- Links four flat parts of a snap-action switch: handle cam, spring rod, drive disc and rotor crank. It is fixed in the disc, 28 mm from the shaft, and travels with it through 128 degrees.
- Heights are from the box wall's outer face; every plate is 3 mm thick.
- Cam: from 7.1 mm, with a slot 6.4 mm wide that pushes the pin.
- Spring rod: from 10.5 mm, bored 10.2 mm. It swings on the pin under 175 to 335 N.
- Disc: from 13.9 mm, with a 6.2 mm hole.
- Crank: from 17.7 mm, with a slot 6.4 mm wide; the pin strikes its end.
- A fixed frame lies below, up to 6.5 mm, and the rotor begins at 23.5 mm.
- If the blades stick, a heave on the handle brings 21 Nm / 28 mm = 750 N from the cam.
- 8,000 operations, greased; 1,500 a year.

The four plates lie one above another, so the pin is a stepped bar with a diameter for each job.

- **Middle, 10 mm:** the spring rod turns here at every operation. The pressure is 335 N / (10 x 3) = 11 MPa, against 19 on a 6 mm pin. Its upper shoulder also seats on the disc and sets the pin's height for welding.
- **Lower end, 6 mm:** runs in the cam's slot with 0.4 mm of play. It starts at 7.1 mm, so it passes 0.6 mm above the frame.
- **Upper end, 6 mm:** goes through the disc and on through the crank's slot, and ends level with the crank's top at 20.7 mm.

The worst section is where the 6 mm part enters the disc. The cam's push acts 5.3 mm below it: 750 N x 5.3 mm / 21.2 mm³ = 190 MPa. S355 carries that with room for the spring's share.

It is turned from bar, welded into the disc and zinc-plated with it.

The part in build123d (millimetres):

```python
"""Drive pin."""

from build123d import *

PLATE = 3
PIN_D = 6
CAM_Z = 7.1
ROD_Z = 12
DISC_Z = 13.9
CRANK_Z = 17.7
PIN_TOP = CRANK_Z + PLATE
ROD_PIN = 10
GROOVE_D = 4
GROOVE_W = 0.8
UP = (Align.CENTER, Align.CENTER, Align.MIN)
DRIVE_STUD = [CAM_Z, (PIN_D, ROD_Z - PLATE / 2), (ROD_PIN, DISC_Z), (PIN_D, PIN_TOP)]


def make_ring(bore, d, height):
    with BuildPart() as ring:
        Cylinder(d / 2, height, align=UP)
        Hole(bore / 2)
    return ring.part


steps = DRIVE_STUD
bore = 0
grooves = ()
edge = 0.3

with BuildPart() as piece:
    z = steps[0]
    for d, top in steps[1:]:
        with Locations((0, 0, z)):
            Cylinder(d / 2, top - z, align=UP)
        z = top
    if edge:
        chamfer(piece.edges().sort_by(Axis.Z)[-1], edge)
    if bore:
        Hole(bore / 2)
    for z in grooves:
        with Locations((0, 0, z)):
            add(make_ring(GROOVE_D, PIN_D + 1, GROOVE_W), mode=Mode.SUBTRACT)

result = piece.part
```
